The lift cylinder of a rock breaker hangs by its lower eye on this part, which lets it rock slowly through about 94 degrees under up to 332 kN, with shocks. The eye is 80 mm wide and has a hardened bush of 75 mm bore, greased through the eye itself; on each side a fixed boss of 75 mm bore runs from 42 to 110 mm from the eye's middle. One end takes a welded disc, 20 mm thick, that lies against the outer face and stops all turning, and the other end may not stand out of its boss. The place is dusty and wet, and 40 are needed a year.

Bending decides the steel. Taking each boss's support at its middle, the moment is 166 kN × (76 − 20) mm = 9.3 kN m. On a solid bar of 74.8 mm that is 226 MPa, with shocks on top, so I choose 42CrMo4. The pin stays solid because its middle is bent most and grease comes from the eye.

The pin is turned, induction hardened and ground, since the bush rocks on it in dust. Only the length from 60 to 160 mm from the disc is hardened: that covers the bush, and leaves the end that is welded soft. It is 0.2 mm smaller than the 75 mm bores, so it can be pushed in by hand on site.

Its length is 217 mm. That starts flush at the disc and ends 3 mm inside the far boss. The disc's end has a 5 mm chamfer that holds the weld, and the other a 3 mm chamfer that leads the pin through both bosses and the bush. 42CrMo4 cracks beside a cold weld, so the disc and this end of the pin are preheated to about 250 °C, and cool slowly afterwards.

The model, in CadQuery:

```python
"""Post pin. z = 0 is the end that the disc is welded to; the eye's middle is at z = 110."""

import cadquery as cq

EYE_PIN = 75
PIN_PLAY = 0.2
PIN_RECESS = 3
POST_INNER = 80
POST_T = 30

half = POST_INNER + POST_T
length = 2 * half - PIN_RECESS
r = (EYE_PIN - PIN_PLAY) / 2

# The chamfer at z = 0 takes the disc's weld, the other leads in.
# A cylinder's pin is bent most at its middle, and is left solid; its grease comes through the eye.
result = (
    cq.Workplane("XY")
    .circle(r)
    .extrude(length)
    .faces("<Z")
    .edges()
    .chamfer(5)
    .faces(">Z")
    .edges()
    .chamfer(3)
)
```
